A dial indicator's bezel turns on its case by hand. I need one part between them that keeps it on, removes its end float and brakes it. Depths are behind the case's front face, on which the bezel's ledge rests.

The case is 32.1 mm across there, with a groove 0.9 mm wide, centred at 1.4, floor 30.4 mm across. The bezel's bore is 32.2 mm with a lead-in at the back. Inside, it has a groove 33.6 mm across that narrows by a 30° ramp to 33 mm at depth 1.85, where a square shoulder drops to the bore. The bezel is pushed on from the front, once, over the fitted part.

Pull the ledge onto the case with at least 5 N, and hold the setting against 1 N at a 20 mm radius. Greased, 0 to 40 °C, 4,000 a year.

One bent wire can do all three jobs if it touches case and bezel in different places. The ring is 0.8 mm stainless 301 spring wire, shaped as a rounded triangle.

Three flanks of 18.3 mm radius rest on the case's groove floor. Three lobes of 13.6 mm radius stand out to 16.73 mm from the axis and press on the bezel's ramp. I estimate 14 N of outward force in all, to be tested. The 30° ramp turns it into 14 × tan 30° = 8 N of pull onto the case. At a friction of 0.1, ramp and ledge then hold about 40 N mm, twice what is asked.

When the bezel goes on, the lobes give way by 0.63 mm. The groove is 0.85 mm deep, so the wire fits wholly inside the bore. The ring is open by 3.2 mm in one flank, so it can be sprung over the case. Each bend is made 5° off its fitted angle for the preload.

The part in OpenSCAD (millimetres):

```openscad
// Spring ring, as fitted. z = 0 is the wire's middle, 1.35 mm behind the case's front face.

$fn = 96;

WIRE_D = 0.8;
WIRE_GAP = 10;
WIRE_FLOOR_D = 30.4;
CATCH_D = 33;  // the square shoulder that the lobes catch behind
CATCH_PLAY = 0.1;  // the lift before they meet it
RAMP = 30;
LOBE_TOP = CATCH_D / 2 + (CATCH_PLAY + WIRE_D / 2) * tan(RAMP) - WIRE_D / 2 / cos(RAMP);  // the wire's centre from the axis
LOBE_SHIFT = (LOBE_TOP - (WIRE_FLOOR_D + WIRE_D) / 2) / (2 - sqrt(3));  // the arcs' centres from the axis
LOBE_R = LOBE_TOP - LOBE_SHIFT;
FLANK_R = (WIRE_FLOOR_D + WIRE_D) / 2 + LOBE_SHIFT;

function polar(r, angle) = [r * cos(angle), r * sin(angle), 0];

// Flanks and lobes take turns, one every 60 degrees, with a flank at 0.
function is_lobe(angle) = round(angle / 60) % 2 == 1;
function center(angle) = polar(is_lobe(angle) ? LOBE_SHIFT : -LOBE_SHIFT, 60 * round(angle / 60));
function bend_r(angle) = is_lobe(angle) ? LOBE_R : FLANK_R;

module spring_ring() {
    angles = [WIRE_GAP / 2 : 1 : 360 - WIRE_GAP / 2];
    sections = [
        for (angle = angles) [
            for (j = [0 : $fn - 1])
                let (turn = 360 * j / $fn)
                center(angle)
                    + polar(bend_r(angle) + WIRE_D / 2 * cos(turn), angle)
                    + [0, 0, WIRE_D / 2 * sin(turn)]
        ]
    ];
    last = len(sections) - 1;

    polyhedron(
        points = [for (section = sections) each section],
        faces = [
            [for (j = [$fn - 1 : -1 : 0]) j],
            for (i = [0 : last - 1], j = [0 : $fn - 1])
                let (k = (j + 1) % $fn)
                [i * $fn + j, i * $fn + k, (i + 1) * $fn + k, (i + 1) * $fn + j],
            [for (j = [0 : $fn - 1]) last * $fn + j]
        ],
        convexity = 4
    );
}

spring_ring();
```
